- Purpose: back up the thin rear wall of an AGV's overhead electronics case, where the case hangs on two rails, and hold the units inside.
- Datum: the middle of the four rail screws; y across, z up.
- Rail screws: M6 at (±160, ±68), entering from outside through the 2 mm wall and reaching 10 mm past it.
- Navigation controller, 1.3 kg: M5 at y −148 and 38, z −42.5 and 47.5.
- Network switch, 0.4 kg: M5 at (74, 2.5) and (156, 2.5).
- Cable grommets, 18 mm across, at (196, −68) and (0, −101.5) must stay free.
- The rest of the case weighs about 10 kg. The truck brakes hard and crosses floor joints.
- No nut can be held behind the units.
- 200 a year, indoors.

With no room for nuts, the plate itself must hold the threads. 8 mm of S235 gives M6 and M5 more than one diameter each, and spreads the pull of the four rail screws over the 2 mm wall, which would otherwise dish around them.

The plate is 356 × 172 mm with 8 mm corners, so it reaches 18 mm past the rail screws each way. That leaves 9 mm to one cable grommet and 6.5 mm to the other.

It is laser cut flat and tapped: four M6 and six M5 holes, all from one face. The units can be screwed on at the bench, and the loaded plate then goes into the case as one piece. It is zinc plated, as it lies out of sight.

The model, in build123d:

```python
"""Carrier. Stiffens the back of the case, and takes the screws of the rails, the controller and the network switch.

z is measured from the floor here: the middle of the four rail screws lies at z = 1235.5. The face at x = 0 lies against the wall.
"""

from build123d import *

SIDES = (-1, 1)
RAIL_Z = (1167.5, 1303.5)
RAIL_SCREW_Y = 160
CARRIER_T = 8
CASE_UNITS = {
    "Navigation controller": ((-55, 1238), (200, 110, 55), (186, 90)),
    "Network switch": ((115, 1238), (96, 100, 32), (82, 0)),
}


def grid(pitch):
    """The corners of a rectangle about the origin; two points if it has no height."""
    return sorted({(x * pitch[0] / 2, y * pitch[1] / 2) for x in SIDES for y in SIDES})


CUT = Mode.SUBTRACT


def unit_screws(units):
    return [(at[0] + y, at[1] + z) for at, _, pitch in units.values() for y, z in grid(pitch)]


RAIL_SCREWS = [(s * RAIL_SCREW_Y, z) for z in RAIL_Z for s in SIDES]

with BuildPart() as carrier:
    with BuildSketch(Plane.YZ):
        with Locations((0, sum(RAIL_Z) / 2)):
            RectangleRounded(2 * RAIL_SCREW_Y + 36, RAIL_Z[1] - RAIL_Z[0] + 36, 8)
        with Locations(*RAIL_SCREWS):
            Circle(3, mode=CUT)
        with Locations(*unit_screws(CASE_UNITS)):
            Circle(2.5, mode=CUT)
    extrude(amount=-CARRIER_T)

result = carrier.part
```
